Each side of a robot's forearm has a cast cover over a belt drive. Design the seal beneath it: two per robot, 6,000 a year. It must keep out coolant and brief immersion, and survive cover removal for service.

The casting's face is flat. Cover and casting share one outline, symmetrical about x, made of arcs joined by tangents. Centres and radii of the upper half, from the wrist axis: (0, 0) R34; (−12, 134) R100 hollow; (−95, −53) R100; (−190, 7) R40; (−240, 19) R8. The cover's rim is about 2.5 mm wide, and round each screw a boss 12 mm across comes down level with it. Six M4 screws pass at (−225, ±11), (−127, ±40.5) and (−22, ±28.5), and are tightened to leave 0.8 mm between the faces. Motor plates on the same face reach to z = ±34. Round the wrist axis a hub plate stands 3 mm out of the face, 57.5 mm across on one side of the forearm and 46 mm on the other.

Oil and coolant point to nitrile. Both faces are flat, so a sheet gasket cut on a steel-rule die is enough; nothing needs moulding.

The sheet is 1 mm thick. Closed to 0.8 mm, it is squeezed by 20%.

The outside follows the cover. The band is 4.5 mm wide along the sides, so the 2.5 mm rim stays on rubber if the gasket lies a little off, and the hub and motor plates stay clear. The larger hub plate comes nearest, at 0.75 mm. At the rear it widens to about 22 mm and reaches the two screws there.

Each screw has a 4.5 mm hole with at least 3.25 mm of rubber round it, trimmed only where it would pass the outline. The screws thus hold the gasket in place, and water cannot creep in along them. The shape is symmetrical, so one die serves both sides.

The model, in FreeCAD:

```python
"""Forearm gasket. The origin is on the wrist axis; the brief's z is y here, and the thickness runs up from z = 0."""

import math
import FreeCAD as App
import Part
from FreeCAD import Vector

GASKET = 1
CLEARANCE = {3: 3.4, 4: 4.5, 5: 5.5, 6: 6.6, 8: 9, 10: 11}


def flipped(points):
    """Points or outline circles, mirrored about their first axis."""
    return [(p[0], -p[1], *p[2:]) for p in reversed(points)]


FOREARM_OUTLINE = [(0, 0, 34), (-12, 134, -100), (-95, -53, 100), (-190, 7, 40), (-240, 19, 8)]
FOREARM_OUTLINE = FOREARM_OUTLINE + flipped(FOREARM_OUTLINE[1:])
FOREARM_WALL = 4.5
CLAMP_PADS = ((-225, 12), (-39, 18.5))
CLAMP_HOLES = 22
FOREARM_SCREWS = [(x, s * z) for s in (1, -1) for x, z in ((CLAMP_PADS[0][0], CLAMP_HOLES / 2), (-127, 40.5), (-22, 28.5))]
GASKET_RIM = 3.25  # round a screw's hole


def tangents(circles, inset=0):
    """For each circle of an anticlockwise outline: where the outline meets it, the middle of its arc, where it leaves, and its radius."""
    circles = [(u, v, r - inset) for u, v, r in circles]
    normals = []
    for (u, v, r), (u2, v2, r2) in zip(circles, circles[1:] + circles[:1]):
        normals.append(math.atan2(v2 - v, u2 - u) - math.acos((r - r2) / math.hypot(u2 - u, v2 - v)))
    arcs = []
    for k, (u, v, r) in enumerate(circles):
        start = normals[k - 1]
        turn = (normals[k] - start) % math.tau if r > 0 else -((start - normals[k]) % math.tau)
        arcs.append((*(Vector(u + r * math.cos(start + turn * f), v + r * math.sin(start + turn * f), 0) for f in (0, 0.5, 1)), r))
    return arcs


def outline(circles, inset=0):
    arcs = tangents(circles, inset)
    edges = []
    for arc, following in zip(arcs, arcs[1:] + arcs[:1]):
        edges.append(Part.Arc(*arc[:3]).toShape())
        edges.append(Part.LineSegment(arc[2], following[0]).toShape())
    return Part.Face(Part.Wire(edges))


outer = outline(FOREARM_OUTLINE)
inner = outline([(max(x, -205), z, r) for x, z, r in FOREARM_OUTLINE if r > 8 or r < 0], inset=FOREARM_WALL)
screws = FOREARM_SCREWS
hole = CLEARANCE[4]
thickness = GASKET

sheet = outer.extrude(Vector(0, 0, thickness)).cut(inner.extrude(Vector(0, 0, thickness)))
rims = [Part.makeCylinder(hole / 2 + GASKET_RIM, thickness, Vector(x, y, 0)) for x, y in screws]
sheet = sheet.multiFuse(rims).removeSplitter()
for x, y in screws:
    sheet = sheet.cut(Part.makeCylinder(hole / 2, thickness + 2, Vector(x, y, -1)))

result = sheet
Part.show(result)
```
